Design the upright wall at the back of a groove that runs round a robot's base. The base is 770 x 572 mm with 80 mm corners, and the groove is 8 mm deep. The wall stands on a flat 1.5 mm steel ring; measure heights from there and lengths from the base's middle. The underside of a display tray lies at 23 mm. It rests on the frame and must not touch this wall. Each of the four corners has a light: an LED strip, 2 mm thick and 10 high, centred at 11 mm, that runs round the corner from 270 mm along the length to 153 mm across the width. In front of it a diffuser, 21 mm high, is glued to the wall and runs from 262 to 145 mm. LED leads leave inward. Along both long sides they run in adhesive clips, 14 mm square, on the wall's inner face: four in all, centred at 11 mm and 90 mm each way from the middle. Quantity: 200 a year.

The wall carries nothing but lights and the clips for their leads, so it can be as thin as the ring that it is welded to. It is a strip of 1.5 mm DC01, laser-cut flat with all its openings, rolled at four corners to 72 mm outside and welded shut on a straight side. At 21.5 mm high it ends 1.5 mm below the tray.

The LED strips would hold the diffusers off the wall if they lay on its face. Each therefore sits in a slot that runs round the whole corner. The slot is 11 mm high, half a millimetre more than the strip above and below, and 1 mm longer at each end. The strip's front is then level with the wall, and its leads come out inside. Above the slot 5 mm of steel remains and below it 5.5, and the diffuser is glued to these lands and to 7 mm beyond each end.

The model, in CadQuery:

```python
"""Neck. Heights count from the robot's floor: the top of the ring, where the brief's heights start, lies at GROOVE_Z."""

import cadquery as cq

LENGTH = 770
WIDTH = 572
CORNER = 80
SHEET = 1.5
GROOVE_Z = 298
BAND_Z = 321
GROOVE_DEPTH = 8
NECK_GAP = 1.5
LIGHT_X = 262
LIGHT_Y = 145
LED_H, LED_SHORT = 10, 8


def plan(inset):
    """The body's outline from above, moved in by inset."""
    return (
        cq.Sketch()
        .rect(LENGTH - 2 * inset, WIDTH - 2 * inset)
        .vertices()
        .fillet(CORNER - inset)
        .reset()
    )


def hoop(inset, t, height):
    """A band t wide along the body's outline."""
    base = cq.Workplane("XY", origin=(0, 0, GROOVE_Z))
    inside = base.placeSketch(plan(inset + t)).extrude(height)
    return base.placeSketch(plan(inset)).extrude(height).cut(inside)


neck = hoop(GROOVE_DEPTH, SHEET, BAND_Z - NECK_GAP - GROOVE_Z)

# a slot behind each light
slots = (
    cq.Workplane("XY", origin=(0, 0, (GROOVE_Z + BAND_Z - 1) / 2))
    .rarray(
        2 * (LIGHT_X + LED_SHORT - 1) + LENGTH / 2,
        2 * (LIGHT_Y + LED_SHORT - 1) + WIDTH / 2,
        2,
        2,
    )
    .box(LENGTH / 2, WIDTH / 2, LED_H + 1)
)

result = neck.cut(slots)
```
